One side of a drone's camera cradle turns on this pin, and a servo drives the other side. From the outer face of the cradle's 2 mm cheek, which has a 5.2 mm hole, a side plate begins at 6 mm and a 4 x 9 x 4 mm ball bearing at 8 mm, behind a lip of 7.6 mm bore. The pin must slide 1 mm each way in the bearing yet not pull out when the camera is knocked sideways, and it must leave room for a driver in four 5 mm holes at 7 mm radius in the cheek. The camera loads it with up to 6 N; thirty a year, used outdoors.

A pin that slides in a bearing outdoors should not rust, so it is turned from 303 stainless hexagon bar, 8 mm across flats. Four millimetres of the hexagon remain as a collar, which a spanner holds while the screw is tightened and which leaves the driver holes usable.

A 5 mm spigot, 1.8 mm long, centres the pin in the cheek and ends just short of its inner face. An M3 thread in that end takes a screw from inside, with a 7 mm washer under its head: a 5.7 mm button head alone would overlap the 5.2 mm hole by only 0.25 mm all round.

Outward, a 5.4 mm shoulder ends at 7 mm, 1 mm before the bearing. The journal is 3.97 mm and slides in by hand. With 6 N at the bearing's middle, at most 4 mm from the shoulder, it sees 24 / 6.1 = 4 MPa.

A groove for an E-clip begins at 13 mm, 1 mm beyond the bearing. Shoulder and clip together give the slide and stop a knock.

The model, in CadQuery:

```python
"""Tilt pin."""

import math

import cadquery as cq

PLATE = 2
M3 = 3
M3_PITCH = 0.5
EDGE = 0.3  # chamfer of turned ends
BEARING_PLAY = 0.03  # of the journal in the bearing, on the diameter: the pin slides in by hand
SHAFT_D = 4
BEARING_W = 4
SPIGOT_L = PLATE - 0.2  # the spigot ends short of the cheek's inner face
TILT_GAP = 6
TILT_FLOAT = 1
JOURNAL_D = SHAFT_D - BEARING_PLAY
TILT_BEARING = TILT_GAP + PLATE  # along the tilt pin, from the cheek's outer face
TILT_GROOVE = TILT_BEARING + BEARING_W + TILT_FLOAT
TILT_PIN_L = TILT_GROOVE + 2
TILT_PIN_AF, TILT_PIN_COLLAR, TILT_PIN_SHOULDER, TILT_PIN_SPIGOT, TILT_PIN_TAP, TILT_PIN_DRILL = 8, 4, 5.4, 5, 6, 7.5
CLIP_GROOVE = 3.2
GROOVE_W = 0.7

groove = (
    cq.Workplane("XY", origin=(0, 0, TILT_GROOVE))
    .circle(JOURNAL_D / 2)
    .circle(CLIP_GROOVE / 2)
    .extrude(GROOVE_W)
)

pin = (
    cq.Workplane("XY")
    .polygon(6, TILT_PIN_AF / math.cos(math.pi / 6))
    .extrude(TILT_PIN_COLLAR)
    .union(cq.Workplane("XY").circle(TILT_PIN_SPIGOT / 2).extrude(-SPIGOT_L))
    .union(cq.Workplane("XY").circle(TILT_PIN_SHOULDER / 2).extrude(TILT_BEARING - TILT_FLOAT))
    .union(cq.Workplane("XY").circle(JOURNAL_D / 2).extrude(TILT_PIN_L))
    .edges("<Z or >Z")
    .chamfer(EDGE)
    .cut(groove)
    .faces("<Z")
    .workplane()
    .hole(M3, TILT_PIN_TAP)
    .faces("<Z")
    .workplane()
    .hole(M3 - M3_PITCH, TILT_PIN_DRILL)
)

result = pin
```
